We need the deck of a 250 g folding quadcopter. It closes the belly, holds the arm hinges from above and carries the electronics.

Datum: x across, y to the tail, z = 0 on the belly's top edge, where the body's outline is 144 x 52.6. The belly fills it only from y -66 to 60.
- Hinge posts, 5 mm thick, at (±48.5, ±63), tops at z -1. Stubs 18 to 22 wide join them to the body at 32° to x, each with a belly screw well 23 inboard of its post, which seats a boss at z -4.6.
- Arm roots reach z -0.2 and push up with 70 N on landing.
- Main board dampers stand at z 4.5, (±15, ±36); satellite module at z 4.5, (±12.5, 46.5); video module at z 6.5, (±11, -56).
- A heat plate lies at z 3.3; thermal pads press on it at (±10, ±19.7) and (0, -56).
- The battery, 33.6 wide, slides along y below z -0.2.
- The cover's 1 mm rim lands at z 2. Its six screws come from below at (±22.5, -14), (±15, -68.9) and (±14.5, 54), into bosses that end at z 2, or 2.8 at the tail.
- Arm leads rise at (±21.3, ±25.3), the camera's flat cable at (0, -43.5), the other nose leads at (-13, -43.6).
- The battery's contact block comes down through the deck with the main board: 17 wide from y -28.2 to -23.9, then its blades, 11.5 wide, to y -19.5.
- The power switch sits on the main board at (0, -32.5).
- Cooling air enters from below at (±6, -68.6).

Save mass. 50,000 a year.

The landing load sits at the four hinges, while everything between them only carries light boards. So the stub plates are 2 mm thick round a panel sunk by 0.8 mm, and the deck 1.2 mm, with a 29 x 30 mm window in the middle to save mass. PC-ABS is tough enough for the hinges, and moulding gives all the posts in one piece.

Over each hinge post a 6.2 mm spigot reaches down 1 mm to meet it, and a screw from above ties the two, so the 70 N cannot part the plates. A boss over each belly well takes a second screw from below.

Board posts rise to z 4.5 and 6.5 with cored holes for thread-forming screws. Low ribs carry the heat plate at 3.3. Under the deck two guides leave the battery 0.2 mm a side and flare at the tail to lead it in. A sloped lip, set in 1.3 mm, centres the cover's 1 mm rim. Slots of 3.4 x 14 mm let the arm leads up.

The model, in CadQuery:

```python
"""Frame. Here z = 0 is the floor under the drone; the brief's datum lies at z = 33 (SEAM_Z)."""

import math
import cadquery as cq

WALL = 1.2
RIB = 1.0
DRAFT = 1.0
RIB_DRAFT = 0.6
SHORT = 5
PILOT_D, CLEAR_D, WELL_D, BOSS_D = 1.35, 1.9, 3.6, 3.7
TIP_ROOM = 0.6  # under a screw's tip
LEAD_IN = 0.3
PIVOT_X, PIVOT_Y = 48.5, 63
ARM_ANGLE = 32
CORNERS = [(1, 1), (-1, 1), (-1, -1), (1, -1)]
OUTLINE = [(20.7, -71), (22.2, -65), (23.8, -58), (25, -50), (25.8, -40), (26.3, -20), (26.3, 5), (26.1, 28), (25.3, 42), (24.3, 51), (23, 57), (21.2, 62), (18, 66), (13, 68.4), (6.5, 69.5), (0, 69.8)]
NOSE_Y, BROW_R = -74, 73
SEAM_Z = 33
RIM_Z = 35
REVEAL = 0.15  # the frame and belly stand back from the cover
RECESS_YS = (-8.5, 3.5)
RECESS_LENGTH = 9.6
BUTTON_Y = -32.5
COVER_WALL = 1.0
PLUNGER_D = 2.2
FLANK_SCREW, NOSE_SCREW, TAIL_SCREW = (22.5, -14), (15, -68.9), (14.5, 54)
NOSE_SEAT_Z, TAIL_SEAT_Z = RIM_Z - WALL, 34.6
STUB_R = 9
STUB_EDGES = [(1.6, 28), (4.7, 40)]  # flare and length of the outer and the inner edge
STUB_CHAMFER = 0.9
PANEL_R, PANEL_DEPTH, PANEL_CORNER_R = 3.8, 0.8, 2.2
PANEL_ROOT = [(-23.3, 5.6), (-30.2, -7.9)]
DIMPLE_U, DIMPLE_D, DIMPLE_DEPTH = -23, 1.8, 0.4
PIVOT_BORE_D, PIVOT_SEAT_Z = 4, 33.2
POST_TOP_Z = 32
SPIGOT_D = 6.2
STUB_SEAT_Z = 27.2
TAIL_Y = 60
FLEX_RISE_Y = -43.5
FLEX_SLOT = (7, 2.4)
DECK_Z, LIP_Z, POST_Z = SEAM_Z + WALL, 36.2, 37.5
DECK_WINDOW, DECK_WINDOW_R = (29, 30), 3  # it lightens the deck between the spreader's ribs
GUIDE_Z, GUIDE_PLAY, GUIDE_FLARE = 29.8, 0.2, 0.8
BOARD_T = 1
BOARD_SCREW = (15, 36)
DAMPER_H = 3
BOARD_STOP_GAP = 0.25
BOARD_Z = POST_Z + (DAMPER_H - BOARD_T) / 2
POWER_HOLE = (2.3, -26.6)
WIRE_SLOT, WIRE_SLOT_SIZE = (21.3, 25.3), (3.4, 14)
NOSE_SLOT, NOSE_SLOT_SIZE = (-13, -43.6), (7, 4.6)
INTAKE, INTAKE_SIZE = (6, -68.6), (10, 4)  # under the brow
GPS_SCREW = (12.5, 46.5)
SPREADER_Z = 36.3
SPREADER_T = 0.7
DRIVER_PAD, DRIVER_PAD_W, VIDEO_PAD_T = (10, 19.7), 6.5, 0.5
VIDEO_Y = -56
VIDEO_SCREW_X = 11
VIDEO_CAN = (16, 13, 2)
VIDEO_Z = SPREADER_Z + SPREADER_T + VIDEO_PAD_T + VIDEO_CAN[2]
PACK_HALF = 16.8
PACK_Y = -23.5
CONTACT_W = 14.4
CONTACT_PITCH = 2.2
CONTACT_WAYS = 6
CONTACT_BLADE = (0.5, 4, 2.5)
CONTACT_GAP, CONTACT_FLOAT, CONTACT_FLANGE = 0.4, 0.3, 1.3  # the battery seats on its cap and guides, not on the contact block
CONTACT_BACK_Y = POWER_HOLE[1] - 1.6


def lean(height, angle=DRAFT):
    return abs(height) * math.tan(math.radians(angle))


def polar(r, angle):
    return r * math.cos(math.radians(angle)), r * math.sin(math.radians(angle))


def pair(point):
    return [(side * point[0], point[1]) for side in (1, -1)]


def four(point):
    return [(sx * point[0], sy * point[1]) for sx, sy in CORNERS]


def pin(d, z_root, z_tip, draft=0.0, places=((0, 0),)):
    """Bosses or core pins: d at the tip, thicker toward the root."""
    height, foot, direction = abs(z_tip - z_root), cq.Vector(0, 0, z_root), cq.Vector(0, 0, z_tip - z_root)
    if draft:
        solid = cq.Solid.makeCone(d / 2 + lean(height, draft), d / 2, height, foot, direction)
    else:
        solid = cq.Solid.makeCylinder(d / 2, height, foot, direction)
    return cq.Workplane("XY").pushPoints(places).eachpoint(lambda loc: solid.moved(loc))


def pilot(z_mouth, z_tip, places):
    """The cored hole of a thread-forming screw: its size holds at half depth."""
    return pin(PILOT_D - lean(z_tip - z_mouth, RIB_DRAFT), z_mouth, z_tip, RIB_DRAFT, places)


def rib(places, length, z_root, z_tip, thickness=RIB):
    """Drafted ribs along y, of that thickness at the tip."""
    width = thickness + 2 * lean(z_tip - z_root, RIB_DRAFT)
    return (
        cq.Workplane("XY", origin=(0, 0, z_root))
        .pushPoints(places)
        .rect(width, length)
        .extrude(z_tip - z_root, taper=RIB_DRAFT)
    )


def body_plan(z, inset=0.0):
    """The body's outline at height z, drawn in by inset."""
    loop = [cq.Vector(x, y, z) for x, y in OUTLINE] + [cq.Vector(-x, y, z) for x, y in OUTLINE[-2::-1]]
    marks = [0.0]
    for a, b in zip(loop, loop[1:]):
        marks.append(marks[-1] + (b - a).Length)
    curve = cq.Edge.makeSpline(loop, parameters=marks)
    points = []
    for p, mark in zip(loop[1:-1], marks[1:-1]):
        along = curve.tangentAt(mark, mode="parameter")
        points.append(p + cq.Vector(-along.y, along.x, 0) * inset)
    x = OUTLINE[0][0] - inset
    corner = cq.Vector(x, NOSE_Y + inset + x * x / (2 * BROW_R), z)
    other = cq.Vector(-x, corner.y, z)
    side = cq.Edge.makeSpline([corner, *points, other], parameters=marks)
    brow = cq.Edge.makeThreePointArc(other, cq.Vector(0, NOSE_Y + inset, z), corner)
    return cq.Wire.assembleEdges([side, brow])


def stub_top():
    """The upper plate of one stub, with its sunken panel and what hangs under it."""
    floor = RIM_Z - PANEL_DEPTH
    (outer, outer_length), (inner, inner_length) = STUB_EDGES
    a, b = polar(STUB_R, 90 - outer), polar(STUB_R, inner - 90)
    stub = (
        cq.Workplane("XY", origin=(0, 0, SEAM_Z))
        .moveTo(*b)
        .move(*polar(inner_length, 180 + inner))
        .lineTo(*b)
        .threePointArc((STUB_R, 0), a)
        .line(*polar(outer_length, 180 - outer))
        .close()
        .extrude(RIM_Z - SEAM_Z)
        .faces(">Z")
        .edges()
        .chamfer(STUB_CHAMFER)
    )
    touch = [polar(PANEL_R, math.degrees(math.atan2(v, u)) - math.copysign(math.degrees(math.acos(PANEL_R / math.hypot(u, v))), v)) for u, v in PANEL_ROOT]
    panel = (
        cq.Workplane("XY", origin=(0, 0, floor))
        .moveTo(*touch[1])
        .threePointArc((PANEL_R, 0), touch[0])
        .lineTo(*PANEL_ROOT[0])
        .lineTo(*PANEL_ROOT[1])
        .close()
        .extrude(PANEL_DEPTH)
        .edges("|Z")
        .sort(lambda e: e.Center().x)[:2]
        .fillet(PANEL_CORNER_R)
        .faces("<Z")
        .edges()
        .fillet(PANEL_DEPTH / 2)
    )
    ball = (DIMPLE_D ** 2 / 4 + DIMPLE_DEPTH ** 2) / (2 * DIMPLE_DEPTH)
    dimple = cq.Workplane("XY", origin=(DIMPLE_U, 0, floor - DIMPLE_DEPTH + ball)).sphere(ball)
    return (
        stub.cut(panel)
        .cut(dimple)
        .union(pin(SPIGOT_D, SEAM_Z, POST_TOP_Z))
        .cut(pin(PIVOT_BORE_D, RIM_Z, PIVOT_SEAT_Z))
        .cut(pin(CLEAR_D, RIM_Z, POST_TOP_Z))
        .union(pin(BOSS_D, SEAM_Z, STUB_SEAT_Z + WALL, RIB_DRAFT, [(DIMPLE_U, 0)]))  # boss for the belly's screw
        .edges("<Z")
        .chamfer(LEAD_IN)
        .cut(pilot(STUB_SEAT_Z, STUB_SEAT_Z + SHORT + TIP_ROOM, [(DIMPLE_U, 0)]))
    )


def contact_hatch(play):
    """The opening through which the contact block comes down with the main board."""
    block, blades = CONTACT_W / 2 + CONTACT_FLANGE + play, (CONTACT_WAYS - 1) * CONTACT_PITCH / 2 + CONTACT_BLADE[0] / 2 + play
    half = [(block, CONTACT_BACK_Y - play), (block, PACK_Y - CONTACT_GAP + play), (blades, PACK_Y - CONTACT_GAP + play), (blades, PACK_Y + CONTACT_BLADE[1] + play)]
    return (
        cq.Workplane("XY", origin=(0, 0, SEAM_Z))
        .polyline(half + [(-x, y) for x, y in half[::-1]])
        .close()
        .extrude(WALL)
        .edges("|Z")
        .fillet(play)
    )


def deck_slot(places, size, radius=1):
    return (
        cq.Workplane("XY", origin=(0, 0, SEAM_Z))
        .pushPoints(places)
        .rect(*size)
        .extrude(WALL)
        .edges("|Z")
        .fillet(radius)
    )


def guide_plan(z):
    """The section of a battery guide at height z, drafted from the seam down."""
    inset = lean(SEAM_Z - z, RIB_DRAFT)
    y0, y1, y2 = PACK_Y + 3, TAIL_Y - 7, TAIL_Y - 2
    turn = math.atan2(GUIDE_FLARE, y2 - y1)

    def face(x, shift):
        return [
            (x + shift, y0 + inset),
            (x + shift, y1 - shift * math.tan(turn / 2)),
            (x + GUIDE_FLARE + shift / math.cos(turn) - inset * math.tan(turn), y2 - inset),
        ]

    x = PACK_HALF + GUIDE_PLAY
    points = face(x, inset) + face(x + WALL, -inset)[::-1]
    return cq.Wire.makePolygon([cq.Vector(u, v, z) for u, v in points], close=True)


frame = cq.Workplane(obj=cq.Solid.extrudeLinear(body_plan(SEAM_Z, REVEAL), [], cq.Vector(0, 0, RIM_Z - SEAM_Z)))

stub = stub_top().rotate((0, 0, 0), (0, 0, 1), ARM_ANGLE).translate((PIVOT_X, PIVOT_Y, 0))
for arm in (stub, stub.mirror("YZ")):
    frame = frame.union(arm).union(arm.rotate((0, 0, 0), (0, 0, 1), 180))

lip = COVER_WALL + 2 * REVEAL  # the lip inside the cover, sloped to lead it on
frame = frame.union(cq.Workplane(obj=cq.Solid.makeLoft([body_plan(RIM_Z, lip), body_plan(LIP_Z, lip + LEAD_IN)], True)))
frame = frame.cut(cq.Workplane(obj=cq.Solid.extrudeLinear(body_plan(DECK_Z, lip + RIB), [], cq.Vector(0, 0, LIP_Z))))

# seats for the cover's bosses
seats = pair(FLANK_SCREW) + pair(NOSE_SCREW)
frame = (
    frame.union(pin(BOSS_D + 1, DECK_Z, RIM_Z, places=seats))
    .cut(pin(BOSS_D + 3.5, LIP_Z, RIM_Z, places=seats))
    .union(pin(WELL_D + 2 * RIB, DECK_Z, TAIL_SEAT_Z + WALL, places=pair(TAIL_SCREW)))
    .cut(pin(CLEAR_D, SEAM_Z, LIP_Z, places=seats + pair(TAIL_SCREW)))
    .cut(pin(WELL_D, SEAM_Z, NOSE_SEAT_Z, places=pair(NOSE_SCREW)))
    .cut(pin(WELL_D, SEAM_Z, TAIL_SEAT_Z, places=pair(TAIL_SCREW)))
)

# posts for the boards
for places, top in ((four(BOARD_SCREW) + pair(GPS_SCREW), POST_Z), (pair((VIDEO_SCREW_X, VIDEO_Y)), VIDEO_Z)):
    frame = frame.union(pin(BOSS_D + 0.3, DECK_Z, top, DRAFT, places)).cut(pilot(top, SEAM_Z, places))

# ribs bear the heat spreader under each pad
frame = frame.union(rib(four(DRIVER_PAD) + pair((VIDEO_CAN[0] / 3, VIDEO_Y)), DRIVER_PAD_W, DECK_Z, SPREADER_Z))

# a collar keeps the camera's flat cable off the heat spreader's edge
collar_h = SPREADER_Z + SPREADER_T + LEAD_IN - DECK_Z
collar = cq.Workplane("XY", origin=(0, FLEX_RISE_Y, DECK_Z))
outside = cq.Sketch().rect(FLEX_SLOT[0] + 2 * RIB, FLEX_SLOT[1] + 2 * RIB).vertices().fillet(1 + RIB).reset()
inside = cq.Sketch().rect(*FLEX_SLOT).vertices().fillet(1).reset()
frame = frame.union(collar.placeSketch(outside).extrude(collar_h, taper=RIB_DRAFT))
frame = frame.cut(collar.placeSketch(inside).extrude(collar_h, taper=-RIB_DRAFT))

# catches the board under a hard press on the button
frame = frame.union(pin(PLUNGER_D, DECK_Z, BOARD_Z - BOARD_STOP_GAP, DRAFT, [(0, BUTTON_Y)]))

# the battery's guides, flared at the mouth
guide = cq.Workplane(obj=cq.Solid.makeLoft([guide_plan(GUIDE_Z), guide_plan(SEAM_Z)], True))
frame = frame.union(guide).union(guide.mirror("YZ"))

# lips inside the belly's flanks
lip_x = OUTLINE[6][0] - WALL - 2 * REVEAL - 0.1 - RIB / 2
lip_y0, lip_y1 = RECESS_YS[0], RECESS_YS[1] + RECESS_LENGTH
frame = frame.union(rib(pair((lip_x, (lip_y0 + lip_y1) / 2)), lip_y1 - lip_y0, SEAM_Z, SEAM_Z - 1.5))

# ways for the leads and the cooling air
frame = (
    frame.cut(deck_slot(four(WIRE_SLOT), WIRE_SLOT_SIZE))
    .cut(deck_slot([NOSE_SLOT], NOSE_SLOT_SIZE))
    .cut(deck_slot([(0, FLEX_RISE_Y)], FLEX_SLOT))
    .cut(deck_slot(pair(INTAKE), INTAKE_SIZE))
    .cut(contact_hatch(CONTACT_FLOAT + 0.1))
    .cut(deck_slot([(0, 0)], DECK_WINDOW, DECK_WINDOW_R))
)

result = frame
```
